A robot joint's gear turns this flange, which carries the next link and passes on up to 15.8 N m either way. Measured inward from the link's face, the link has a 10 mm pilot hole, four evenly spaced M3 clearance holes on radius 12 and, midway between two of them on the same radius, a 3 mm dowel hole; a housing bore of 31 surrounds the flange from 1.5 to 5 mm; a bearing inner ring of 20 bore and 26 outside lies from 5 to 13, with a shim of about 1 mm on it, picked in steps of 0.01 so that the ring is nipped by up to 0.01; and the gear's cup, with an 8 mm bore, a floor 2 thick and eight M3 holes on radius 7.5, lies at 14. A switch with its nose 15.5 from the axis, 0.5 to 3.5 mm in and square to the dowel, must sense two opposite 2 × 2 magnets, and 20 flanges are needed a year.

Everything here is concentric, so the flange is turned from bar, then drilled, reamed and tapped from both ends. The link's threads have only 4.4 mm of full depth, which is why I take 7075-T6.

A 30 mm collar runs with 0.5 clearance in the housing's bore and stops 0.6 short of the bearing, so only the 24 mm shoulder touches the inner ring. The journal is 19.99, to slide in by hand. The picked shim stands up to 0.01 proud of its end, so the cup clamps both. A pilot of 10 centres the link, a spigot of 8 the cup.

Four link screws at 3 kN hold 4 × 3000 × 0.15 × 0.012 = 21.6 N m by friction; the eight for the cup hold 27. Both exceed 15.8. The cup's threads leave 1 mm of wall to the journal.

The magnets sit in 2.05 holes in the collar's rim, 2.2 from the link's face and square to the dowel.

The part in build123d (millimetres):

```python
"""Output flange."""

import math
from build123d import *

def polar(r, angle):
    return r * math.cos(math.radians(angle)), r * math.sin(math.radians(angle))


def ring(r, *angles):
    return [polar(r, a) for a in angles]


TAP_DRILL = {2: 1.6, 2.5: 2.05, 3: 2.5, 4: 3.3, 6: 5}
TAP_RUN_OUT = 2  # a blind hole is drilled this much deeper than it is tapped or reamed
DOWEL_D = 3
LEAD_IN, BREAK = 0.5, 0.3  # chamfers
SLIP = 0.03
FLOAT = 0.01
PRESS = 0.015  # taken off a pressed seat
DOWEL_TIGHT = DOWEL_D - PRESS
CROSS_BORE = 20
CROSS_W = 8
LIP_Z = -11.5
CROSS_Z = LIP_Z + CROSS_W
RING_SHIM = 1
FLEX_Z = CROSS_Z + RING_SHIM  # the flexspline's boss lies on the flange and on the inner ring's shim
BOSS_T = 2
FLEX_R = 7.5  # the flexspline is ordered with its screw holes on this radius, to suit the bearing
FLEX_SCREWS = ring(FLEX_R, *(22.5 + 45 * k for k in range(8)))  # eight M3 at 3 kN hold 27 N m by friction
FLEX_THREAD = 7.5
OUT_Z = -16.5  # the face that a link is screwed to
COLLAR_D, COLLAR_Z, SHOULDER_D = 30, -12.1, 24
PILOT_D, PILOT_L, SPIGOT_D = 10, 2, 8
SHOULDER_Z = LIP_Z
LINK_R = 12
LINK_SCREWS = ring(LINK_R, 45, 135, 225, 315)
MAGNET_HOLE = 2.05
MAGNET_DEPTH = 2.2
MAGNET_Z = (OUT_Z + COLLAR_Z) / 2
OUTPUT_MAGNETS = ("+y", "-y")


def turned(*profile, mode=Mode.ADD):
    """Revolves a profile of (diameter, z) about z; a third number chamfers that corner."""
    points = []
    for k, (d, z, *chamfered) in enumerate(profile):
        here = Vector(d / 2, 0, z)
        for other in (profile[k - 1], profile[(k + 1) % len(profile)]) if chamfered else ():
            points.append(here + (Vector(other[0] / 2, 0, other[1]) - here).normalized() * chamfered[0])
        points += [] if chamfered else [here]
    revolve(Face(Wire.make_polygon(points)), Axis.Z, mode=mode)


def top(z):
    return Plane.XY.offset(z)


def side(axis, at):
    """A face that looks along +x, -x, +y or -y. Its spots are (y, z) or (x, z), the first turned round on -x and +y."""
    normal = {"+x": (1, 0, 0), "-x": (-1, 0, 0), "+y": (0, 1, 0), "-y": (0, -1, 0)}[axis]
    return Plane(Vector(*map(abs, normal)) * at, x_dir=Vector(0, 0, 1).cross(Vector(normal)), z_dir=normal)


def drilled(face, spots, d, depth):
    with Locations(*(face.location * Pos(*spot) for spot in spots)):
        Cylinder(d / 2, depth, align=(Align.CENTER, Align.CENTER, Align.MAX), mode=Mode.SUBTRACT)


def tapped(face, spots, size, depth):
    """Blind threads, with the drill's run-out below them."""
    drilled(face, spots, size, depth)
    drilled(face, spots, TAP_DRILL[size], depth + TAP_RUN_OUT)


FLANGE_PROFILE = [(COLLAR_D, OUT_Z, BREAK), (COLLAR_D, COLLAR_Z, BREAK), (SHOULDER_D, COLLAR_Z), (SHOULDER_D, SHOULDER_Z), (CROSS_BORE - FLOAT, SHOULDER_Z),
                  (CROSS_BORE - FLOAT, FLEX_Z, BREAK), (SPIGOT_D - SLIP, FLEX_Z), (SPIGOT_D - SLIP, FLEX_Z + BOSS_T, LEAD_IN)]
PILOT_PROFILE = [(PILOT_D - SLIP, OUT_Z - PILOT_L, LEAD_IN), (PILOT_D - SLIP, OUT_Z)]


def rim_face(toward):
    """Where a magnet's hole enters a flange."""
    return side(toward, COLLAR_D / 2 if "+" in toward else -COLLAR_D / 2)


def magnet_holes(sides):
    for toward in sides:
        drilled(rim_face(toward), [(0, MAGNET_Z)], MAGNET_HOLE, MAGNET_DEPTH)


with BuildPart() as flange:
    turned((0, OUT_Z - PILOT_L), *PILOT_PROFILE, *FLANGE_PROFILE, (0, FLEX_Z + BOSS_T))
    drilled(top(SHOULDER_Z), LINK_SCREWS, 3, SHOULDER_Z - OUT_Z)
    drilled(top(SHOULDER_Z), [(LINK_R, 0)], DOWEL_TIGHT, SHOULDER_Z - OUT_Z)
    tapped(top(FLEX_Z), FLEX_SCREWS, 3, FLEX_THREAD)
    magnet_holes(OUTPUT_MAGNETS)

result = flange.part
```
